A straight duct of snap-together links carries two cable bundles and an 8 mm hose along a robot's upper arm. Design its lowest link, which also fixes the duct to the arm.

Positions are along the arm from the shoulder axis, and from the duct's middle line:
- The arm's flat outer face lies 20 mm to the side of the middle line. It has a 4.5 mm hole at 41 mm, 17 mm off the line within that face.
- The next link pivots at 34 mm. Its two tongues have outer faces 14.1 mm from the middle line, each with a ramped pin 4 mm across and 0.9 mm high. Its body is 16 mm high.
- The lines need 23 x 8 mm of clear section and are tied down here.
- The moving hose tugs with up to 30 N.
- Wet. Five a year.

At five a year, a shape with snap eyes, a tunnel and an offset foot is printed from nylon powder in one piece. PA12 stands water and is springy enough for the eyes to spread over the pins.

The link is 32 mm wide and 16 mm high with 3.6 mm sides. Inside, 24.8 x 12.8 mm clears the lines, and two cross bars close it and hold the ties. At 34 mm the sides thin to 1.7 mm outside the next link's tongues, with 4.1 mm holes for its pins. The free end has a pair of pins too, which nothing uses here.

The foot is a 4 mm pad that fills the gap to the arm. It runs forward beside the next link, 1 mm clear of it, to the 4.5 mm screw hole. A 30 N tug at the ties, up to 19 mm from that hole, bends the 8.5 x 4 mm left beside it with about 25 MPa, roughly half of PA12's strength.

The neck that joins the link to the foot is only 6 mm wide, so it is 8 mm thick: it grows from the pad toward the duct's middle line, from the link's edge to 5 mm outside it. The same tug across the arm, 16 mm from the neck's middle, bends it with about 8 MPa. A neck as thin as the pad, 4 mm, would have its middle 18 mm from the tug and bend with about 34 MPa, 70% of PA12's strength and too much for a load that comes with every move.

CAD program (build123d, mm):

```python
"""Guide foot. X runs along the arm from this link's own pins, which lie 17 mm from the shoulder axis; the arm is on the +Z side."""

import math
from dataclasses import dataclass
from build123d import *

BEARING_D = 19


@dataclass(frozen=True)
class JointSize:
    """A worm joint. Its axis is Z, the worm lies along X below it, and the motor sits on +X."""
    name: str
    bore: float
    radius: float
    width: float
    foot: float
    centres: float
    teeth: int
    shaft: float
    disc: float
    bolt_circle: float
    bolts: int
    bolt_start: float
    ring_height: float
    foot_holes: tuple
    side_hole: tuple
    cavity: float
    hub: float
    spigot: float
    thrust: float
    shoulder: float
    nut_pocket: float
    target: float
    face: float
    pin_angle: float
    pin_length: int
    pressure_angle: float
    root_gap: float
    tooth_reach: float
    radial: float


J30 = JointSize("30", 30, 50, 45, 60, 40, 50, 10, 80, 42.5, 4, 45, 12.5, (55, 20), (34, -53), 68, 59, 52, 24, 21, 4.2, -75, 18, 112.5, 45, 15, 1.8, 8.1, BEARING_D)
SHEET = 2
GUIDE_PITCH = 17
GUIDE_W = 32
GUIDE_H = 16
GUIDE_WALL = 3.6
GUIDE_BAR = 10
GUIDE_FROM = 17
GUIDE_Z = -57
GUIDE_PIN_D, GUIDE_PIN_H, GUIDE_RAMP = 4, 0.9, (-2.3, 0.5)  # a ramp on each pin spreads the eyes of the link before
GUIDE_FOOT_SCREW = (41, 17)  # its lowest link is screwed to the upper arm's ear
COARSE = {3: 0.5, 4: 0.7, 5: 0.8, 6: 1.0, 8: 1.25, 12: 1.75}
UP = (0, 0, 1)
ON_FLOOR = (Align.CENTER, Align.CENTER, Align.MIN)
BOTH = (-1, 1)


@dataclass(frozen=True)
class Drilled:
    """A drilled hole. thread: the depth that is tapped; seat: a counterbore's diameter and depth; sink: a countersink's diameter."""
    at: tuple
    along: tuple
    d: float
    depth: float
    through: bool = False
    thread: float = 0
    fine: float = 0
    seat: tuple = ()
    sink: float = 0

    @property
    def pitch(self):
        return self.fine or COARSE[self.d]

    @property
    def drill(self):
        return math.floor((self.d - self.pitch) * 20 + 0.5) / 20 if self.thread else self.d


def at(origin, z=UP, x=None):
    return Plane(origin=origin, z_dir=z, x_dir=x).location


def rod(d, length, start, along=UP, mode=Mode.ADD):
    with Locations(at(start, along)):
        Cylinder(d / 2, length, align=ON_FLOOR, mode=mode)


def block(xs, ys, zs, mode=Mode.ADD):
    with Locations(tuple(sum(span) / 2 for span in (xs, ys, zs))):
        Box(*(abs(b - a) for a, b in (xs, ys, zs)), mode=mode)


def outline(points, radius=0):
    """A face through the points, with its corners rounded: one radius for all, or one for each."""
    face = Face(Wire.make_polygon([(x, y, 0) for x, y in points]))
    for point, r in zip(points, radius if isinstance(radius, list) else [radius] * len(points)):
        if r:
            face = face.fillet_2d(r, [face.vertices().sort_by_distance((*point, 0))[0]])
    return face if face.normal_at().Z > 0 else -face


def spin(outer, inner=(), mode=Mode.ADD, place=Location()):
    """Revolves a turned section about Z; outer and inner are (radius, z) from the lower end up."""
    inner = list(inner) or [(0, outer[0][1]), (0, outer[-1][1])]
    points = list(dict.fromkeys([*outer, *inner[::-1]]))
    add(place * Solid.revolve(Plane.XZ * outline(points), 360, Axis.Z), mode=mode)


def drill(holes):
    for h in holes:
        r = h.drill / 2
        mouth = [(h.d / 2, 0)]
        if h.seat:
            mouth = [(h.seat[0] / 2, 0), (h.seat[0] / 2, h.seat[1]), (h.d / 2, h.seat[1])]
        if h.sink:
            mouth = [(h.sink / 2, 0), (h.d / 2, (h.sink - h.d) / 2)]
        if h.through:
            floor = [(h.d / 2, h.depth)]
        else:
            floor = [(h.d / 2, h.thread), (r, h.thread)] * bool(h.thread) + [(r, h.depth), (0, h.depth + 0.6 * r)]
        spin(mouth + floor, mode=Mode.SUBTRACT, place=at(h.at, h.along))


def guide_link(last=False):
    """A link of the black chain from its pins at x = 0 to its eyes one pitch on; the last has no eyes."""
    r, out, bar_from = GUIDE_H / 2, GUIDE_W / 2, (GUIDE_PITCH - GUIDE_BAR) / 2
    inner, lap = out - GUIDE_WALL, out - GUIDE_WALL / 2
    with BuildPart() as link:
        for s in BOTH:
            with BuildSketch(Plane.XY.offset(s * inner)):
                with Locations((GUIDE_PITCH / 2, 0)):
                    SlotCenterToCenter(GUIDE_PITCH, GUIDE_H - 4)
                    Rectangle(GUIDE_PITCH - 1.5, GUIDE_H)
            extrude(amount=s * GUIDE_WALL)
            rod(GUIDE_H - 3.5, GUIDE_WALL, (0, 0, s * (lap - 0.1)), (0, 0, s), Mode.SUBTRACT)
            rod(GUIDE_PIN_D, GUIDE_PIN_H, (0, 0, s * (lap - 0.1)), (0, 0, s))
            ramp = outline([(GUIDE_RAMP[0], 0), *((x, s * GUIDE_PIN_H) for x in GUIDE_RAMP)])
            extrude(Pos(0, 0, s * (lap - 0.1)) * (Plane.XZ * ramp), amount=GUIDE_PIN_D, both=True, mode=Mode.SUBTRACT)
            if not last:
                rod(GUIDE_H - 3.5, GUIDE_WALL, (GUIDE_PITCH, 0, s * (lap + 0.1)), (0, 0, -s), Mode.SUBTRACT)
                rod(GUIDE_PIN_D + 0.1, GUIDE_WALL, (GUIDE_PITCH, 0, s * lap), (0, 0, s), Mode.SUBTRACT)
            block((bar_from, GUIDE_PITCH - (0.75 if last else bar_from)), (s * (r - 1.6), s * r), (-inner, inner))
    return link.part


UPPER_EAR_Z = -J30.width / 2 - J30.ring_height - SHEET

(x, y), pad = GUIDE_FOOT_SCREW, (GUIDE_W / 2, UPPER_EAR_Z - GUIDE_Z)
end, edge = x - GUIDE_FROM + 5, GUIDE_H / 2 + 1
with BuildPart() as foot:
    add(guide_link())
    block((7, GUIDE_PITCH - 4), (-edge + 2, y + 5), pad)
    block((7, end), (edge, y + 5), pad)
    block((7, GUIDE_PITCH - 4), (edge - 2, GUIDE_H / 2 + 5), (pad[0] - 4, pad[1]))  # the neck from link to foot, twice as thick as the pad
    drill([Drilled((x - GUIDE_FROM, y, pad[0]), UP, 4.5, pad[1] - pad[0], through=True)])

result = foot.part
```
